- Half of a carton gripper: holds 24 suction cups and is their common vacuum chamber.
- Cups: lip Ø40 mm, in three rows of eight, each with a G1/8 thread 5 mm long, screwed in from below.
- An ejector, Ø24 x 150 mm, lies inside from one end, its axis 21 mm above the underside. Its flange, 46 mm wide, 27 mm high and 4 mm thick, lies inside too, against the end plate.
- Each end is closed by a gasketed plate with four M5 screws, at 120 mm across and 32 mm in height.
- It hangs from a plate above by two M6 screws on the middle line, 52 mm each side of centre.
- Vacuum reaches 80 kPa and is released with every carton; the carton weighs up to 20 kg.
- Room: 360 mm long, 150 mm wide, 60 mm high. Low weight matters at the end of an arm.
- 400 a year.

Chamber, nut slot and the solid corners for the end screws all run lengthwise, so one extruded section gives them together. At 400 bars a year the die is used for some 130 m of profile. The section is 130 x 52 mm in 6063-T6, sawn to 326 mm.

A cup pitch of 43.5 mm leaves 3.5 mm between lips. The floor is 5 mm thick under each row, for 5.5 turns of G1/8, and 3 mm between rows to save weight.

The 3 mm roof spans about 45.5 mm beside the slot. At 80 kPa, taken as simply supported, that gives 0.08 x 45.5² / 8 / 1.5 = 14 MPa, low enough for a load repeated at every carton. But that needs a slot that is firmly held up, and the two M6 screws cannot do it: the vacuum pulls roof and floor together, and the plate above reaches only 15 mm past the middle line, so it does not hold the bar's outer side down. The end plates are screwed to the corners only. So all along the bar the roof has to be taken as spanning the full 110 mm between the corners: about 50 MPa beside the corners if they clamp it, 0.08 x 110² / 8 / 1.5 = 81 MPa under the slot if they only support it. The floor spans 110 mm too: about 24 MPa in its thin strips if the corners clamp it, 78 MPa if they only support it. A test with repeated vacuum has to settle both. The side walls are 5 mm, and 3.5 mm at the shallow groove along each.

The slot's underside is 36 mm up. The ejector's top is at 33 mm and its flange's at 34.5 mm, so both pass below. Solid corners take the M5 end threads, 16 mm deep. After tapping, the bar is anodised.

The part in CadQuery (millimetres):

```python
"""Vacuum bar."""

import math
import cadquery as cq

BAR = (326, 130, 52)
BAR_WALL = 3
BAR_FLOOR = 5
BAR_SIDE, BAR_HAUNCH, CUP_LAND = 5, 1.5, 15  # side wall, fill in the roof's corners, and width of the thick floor above a row of cups
BAR_SCREWS = (120, 32)
CUP_PITCH = 43.5
CUP_ROWS = 3
CUP_COLUMNS = 8
G18 = 9.73  # G1/8: diameter
M5 = (5, 0.8)  # diameter and pitch
SCREW_DEPTH = 16
DRILL_POINT = 140

BAR_L, BAR_W, BAR_H = BAR
T_SLOT = (6.5, 13, 3, 13)  # mouth, width, lip, depth: for M6 slot nuts


def mirrored(half):
    return half + [(-x, y) for x, y in half[::-1]]


def bar_section():
    """Outside and vacuum chamber of the extrusion: a groove in each side, a slot on top, and solid corners for the end screws."""
    w, h, t = BAR_W / 2, BAR_H, BAR_WALL
    mouth, slot, lip, deep = T_SLOT[0] / 2, T_SLOT[1] / 2, T_SLOT[2], T_SLOT[3]
    port_y, low, high = BAR_SCREWS[0] / 2 - 5, (h - BAR_SCREWS[1]) / 2 + 5, (h + BAR_SCREWS[1]) / 2 - 5
    outside = [(w - 2, 0), (w, 2), (w, h / 2 + 1), (w - 1.5, h / 2 + 1), (w - 1.5, h / 2 + 4), (w, h / 2 + 4), (w, h - 2), (w - 2, h),
               (mouth, h), (mouth, h - lip), (slot, h - lip), (slot, h - deep)]
    land, ramp, c = CUP_LAND / 2, BAR_FLOOR - t, BAR_HAUNCH
    floor = [(land, BAR_FLOOR), (land + ramp, t), (CUP_PITCH - land - ramp, t), (CUP_PITCH - land, BAR_FLOOR), (port_y, BAR_FLOOR)]
    side = [(port_y, low), (w - BAR_SIDE, low), (w - BAR_SIDE, high), (port_y, high)]
    roof = [(port_y, h - t - c), (port_y - c, h - t), (slot + t + c, h - t), (slot + t, h - t - c), (slot + t, h - deep - t)]
    return mirrored(outside), mirrored(floor + side + roof)


def tapped_hole(d, pitch, depth):
    """Cutter for a blind tapped hole, sunk along -Z from the origin."""
    r, core = d / 2, (d - pitch) / 2
    drilled = depth + 2 * pitch
    tip = drilled + core * math.tan(math.radians(90 - DRILL_POINT / 2))
    return (
        cq.Workplane("XZ")
        .polyline([(0, 0), (r, 0), (r, -depth), (core, -depth), (core, -drilled), (0, -tip)])
        .close()
        .revolve(360, (0, 0, 0), (0, 1, 0))
        .val()
    )


outside, chamber = bar_section()
bar = (
    cq.Workplane("YZ", origin=(-BAR_L / 2, 0, 0))
    .polyline(outside).close()
    .polyline(chamber).close()
    .extrude(BAR_L)
)

cups = (
    cq.Workplane("XY")
    .rarray(CUP_PITCH, CUP_PITCH, CUP_COLUMNS, CUP_ROWS)
    .circle(G18 / 2)
    .extrude(BAR_FLOOR)
)
bar = bar.cut(cups)

end_screw = tapped_hole(*M5, SCREW_DEPTH)
for s in (-1, 1):
    face = cq.Plane(origin=(s * BAR_L / 2, 0, BAR_H / 2), xDir=(0, s, 0), normal=(s, 0, 0))
    screws = (
        cq.Workplane(face)
        .rarray(*BAR_SCREWS, 2, 2)
        .eachpoint(lambda loc: end_screw.moved(loc), useLocalCoordinates=True)
    )
    bar = bar.cut(screws)

result = bar
```
